An outdoor 16 A plug needs a front that enters the socket, carries the live pins and closes the body. The socket asks for a shroud 43.5 mm outside, 37.9 mm inside and 37 mm deep, with a key 6 mm wide and 3.5 mm high beside earth. Pins of 5, 5 and 7 mm, with 8.5 mm shoulders behind, stand at 120 degrees on a 17.5 mm circle; each sees 50 N. The datum is the seat on the rear body. Behind it are a 50 x 3 mm six-start female thread, 10.5 mm deep, with one start wider so that the front enters one way only, and a 2 mm O-ring on a 40.5 mm seat, centred 3 mm back. A contact carrier rests 7 mm back, on three 2.9 mm tapping screws on a 27 mm circle. A sprung bolt, 6 mm wide and 23.5 mm from the axis on the key's side, comes forward to 7.2 mm back and must stop the thread turning. Make 300,000 a year.

Live metal passes through this piece, so it is injection moulded in flame-retardant PA6. Two jaws form the outside, which keeps the shroud parallel at 43.5 mm. Only the bore tapers, by 0.6 degrees a side.

The floor is 2.5 mm thick. Its pin holes are 0.1 mm undersize, so the pins press in and close it against water. Three 8 mm high bosses between the pins take the carrier's screws, and 5 mm high ribs run from them to the centre to lengthen the surface path between poles.

The threaded spigot is 10 mm long. One of its six starts is wider to match the rear body's, so the notch always comes round to the bolt. Its bore, about 43.45 mm at the O-ring, leaves a gap of 1.47 mm and squeezes the cord by about a quarter. The mouth opens to 44.8 mm, so the ring is led in.

A notch 3 mm deep lets the bolt engage by 2.8 mm. At 8.6 mm wide, it allows about 3 degrees of turn each way.

The part in FreeCAD (millimetres):

```python
"""Front housing."""

import math

import FreeCAD as App
import Part
from FreeCAD import Vector

DRAFT = 0.6
SLOPE = math.tan(math.radians(DRAFT))
PLAY = 0.2
SHROUD_R, SHROUD_BORE_R, SHROUD_L = 43.5 / 2, 37.9 / 2, 37
KEY_W, KEY_H, KEY_L, KEY_RELIEF_L = 6, 3.5, 12, 7
PIN_CIRCLE_R = 17.5 / 2
LIVE_D = 5
LIVE_ANGLES = (60, -60)
EARTH_D = 7
EARTH_ANGLE = 180
COLLAR_R, FLANGE_T, SEAM = 27.5, 3.5, 0.3
RIM_X = FLANGE_T + SHROUD_L
LABEL_X, LABEL_L, LABEL_W = 22, 22, 25  # sunk marking field on the shroud
FLOOR_X, SPIGOT_X, SEAL_BORE_R, MOUTH_R = 1, -10, 21.75, 22.3
HOUSING_THREAD = 50
PIN_PRESS, BARRIER_T, BARRIER_H = 0.1, 1.4, 5  # pins sit watertight in the floor, with ribs between them
BOSS_CIRCLE_R, BOSS_D, BOSS_H, PILOT_D = 13.5, 6.4, 8, 2.3
FIXING_D = 2.9
FIELD_DEPTH = 0.2
GROOVE_R = 20.25
NOTCH_X = -7
NOTCH_W = 8.6
POLES = [*((a, LIVE_D) for a in LIVE_ANGLES), (EARTH_ANGLE, EARTH_D)]

ORIGIN = Vector(0, 0, 0)
X, Y, Z = Vector(1, 0, 0), Vector(0, 1, 0), Vector(0, 0, 1)


def outline(points, u=X, v=Z):
    """A closed face in the plane of u and v; a third number rounds that corner."""
    corners = [u * p[0] + v * p[1] for p in points]
    stops = []
    for i, p in enumerate(points):
        corner = corners[i]
        if len(p) == 3:
            radius = p[2]
            back = (corners[i - 1] - corner).normalize()
            ahead = (corners[(i + 1) % len(corners)] - corner).normalize()
            half = back.getAngle(ahead) / 2
            inward = (back + ahead).normalize()
            reach = radius / math.tan(half)
            stops.append((corner + back * reach,
                          corner + inward * (radius / math.sin(half) - radius),
                          corner + ahead * reach))
        else:
            stops.append((corner,))
    edges = []
    for i, stop in enumerate(stops):
        edges.append(Part.LineSegment(stops[i - 1][-1], stop[0]).toShape())
        if len(stop) == 3:
            edges.append(Part.Arc(*stop).toShape())
    return Part.Face(Part.Wire(edges))


def turned(points, z=0):
    """Revolves (x, radius) points about an axis along X at height z."""
    return outline(points).revolve(ORIGIN, X, 360).translated(Vector(0, 0, z))


def both_sides(points):
    """A face that is symmetric about X, from the (x, y) points of one side, front to back."""
    return outline([*points, *((p[0], -p[1], *p[2:]) for p in reversed(points))], X, Y)


thread_r, taper = HOUSING_THREAD / 2, SHROUD_L * SLOPE
crest = -SHROUD_R - KEY_H

label = both_sides([(LABEL_X + LABEL_L / 2, LABEL_W / 2, 2), (LABEL_X - LABEL_L / 2, LABEL_W / 2, 2)]).extrude(Z * COLLAR_R)
# The cylinder's seam is turned to the underside, clear of the field
core = Part.makeCylinder(SHROUD_R - FIELD_DEPTH, SHROUD_L, Vector(FLANGE_T, 0, 0), X).rotated(ORIGIN, X, 180)
label = label.cut(core)

ridge = [(-KEY_W / 2, -20.5), (0.1 - KEY_W / 2, crest, 2), (KEY_W / 2 - 0.1, crest, 2), (KEY_W / 2, -20.5)]
key = outline(ridge, Y, Z).translated(Vector(RIM_X, 0, 0)).extrude(Vector(-KEY_L, 0, 0))
for y in (-KEY_W / 2, KEY_W / 2):
    corner = Vector(RIM_X - KEY_L / 2 - KEY_RELIEF_L / 2, y - 0.3, crest - KEY_L / 2)
    key = key.cut(Part.makeBox(KEY_RELIEF_L, 0.6, KEY_L, corner))

# Boss with its creepage barrier
boss = turned([(0, PILOT_D / 2), (0, BOSS_D / 2 + 0.1), (-BOSS_H, BOSS_D / 2), (-BOSS_H, FIXING_D / 2), (0.5 - BOSS_H, PILOT_D / 2)], BOSS_CIRCLE_R)
barrier = both_sides([(0, BARRIER_T / 2), (-BARRIER_H, (BARRIER_T - 0.2) / 2)]).extrude(Z * (BOSS_CIRCLE_R - PILOT_D))
boss = boss.fuse(barrier).translated(Vector(FLOOR_X, 0, 0))

# Shroud, flange, threaded spigot with a lead-in for the O-ring, and floor
part = turned([
    (FLANGE_T, 0), (FLANGE_T, SHROUD_BORE_R, 0.5), (RIM_X - 1.5, SHROUD_BORE_R + taper), (RIM_X, 19.8),
    (RIM_X, SHROUD_R, 0.6), (FLANGE_T, SHROUD_R, 0.5), (FLANGE_T, COLLAR_R, 0.8), (SEAM, COLLAR_R, 0.3),
    (SEAM, COLLAR_R - 1), (0, COLLAR_R - 1), (0, thread_r), (SPIGOT_X + 0.6, thread_r), (SPIGOT_X, thread_r - 0.6),
    (SPIGOT_X, MOUTH_R + 0.1), (NOTCH_X + PLAY, MOUTH_R), (NOTCH_X + 1.5, SEAL_BORE_R), (FLOOR_X, SEAL_BORE_R - 0.07, 0.5), (FLOOR_X, 0),
])
part = part.cut(label)
part = part.fuse(key).removeSplitter()
for k in range(len(POLES)):
    part = part.fuse(boss.rotated(ORIGIN, X, 360 * k / len(POLES)))
part = part.removeSplitter()

# Pin holes and the notch for the locking slide
for angle, d in POLES:
    pin = Part.makeCylinder((d - PIN_PRESS) / 2, 3 * FLANGE_T, Vector(-1.5 * FLANGE_T, 0, PIN_CIRCLE_R), X)
    part = part.cut(pin.rotated(ORIGIN, X, angle))
notch = Part.makeBox(NOTCH_X - SPIGOT_X, NOTCH_W, COLLAR_R - GROOVE_R, Vector(SPIGOT_X, -NOTCH_W / 2, -COLLAR_R))
part = part.cut(notch)

result = part.removeSplitter()
Part.show(result)
```
